- Keeps rain out of a drone's nose, where a flat antenna serves as the lid of a service opening.
- Datum: centre of the opening, on the face the antenna rests on.
- Opening: 72 × 30 mm, corners R 5.
- Round it runs a recess of 80 × 38 mm, corners R 9, 2 mm deep.
- Antenna: 112 × 48 mm, rigid and flat, screwed down onto the face by two M3 screws at x ±47, in inserts set in nylon.
- The lid is opened only for service. Salt rain, sun.
- 40 pieces a year.

The antenna lands on the hard face round the recess, so the recess depth fixes the compressed height at 2 mm. I need a soft sheet that fills it and pushes back gently, since the lid has only two screws and their inserts sit in nylon.

Closed-cell foam 3 mm thick is squeezed by a third. At about 15 kPa over some 770 mm² it pushes with roughly 12 N, which the two screws hold easily. Solid rubber would push far harder at that squeeze.

The inner edge follows the opening exactly. The outer edge is 79.4 × 37.4 mm, 0.3 mm short of the recess on every side, so the piece drops in without buckling. The band is 3.7 mm wide. It is cut from flat sheet with a sticky back, and stays in the recess when the antenna is lifted.

The model, in build123d:

```python
"""Nose gasket, drawn unsqueezed. z = 0 is the floor of the recess, 2 mm below the face the antenna rests on."""

from build123d import *

GASKET = 3
NOSE_PORT, NOSE_LEDGE = (72, 30, 5), 4  # the cellular antenna is its lid


def pad(size, start, end, mode=Mode.ADD, on=Plane.XY, at=((0, 0),), grow=0):
    """A block with round corners (width, length, radius), grown all round, between two heights over a plane."""
    with BuildSketch(on.offset(start)) as outline:
        with Locations(*at):
            if len(size) > 2:
                RectangleRounded(size[0] + 2 * grow, size[1] + 2 * grow, max(size[2] + grow, 1))
            else:
                Rectangle(size[0] + 2 * grow, size[1] + 2 * grow)
    extrude(outline.sketch, amount=end - start, dir=on.z_dir, mode=mode)


def pocket(size, start, end, **where):
    pad(size, start, end, Mode.SUBTRACT, **where)


with BuildPart() as foam:
    pad(NOSE_PORT, 0, GASKET, grow=NOSE_LEDGE - 0.3)
    pocket(NOSE_PORT, 0, GASKET)

result = foam.part
```
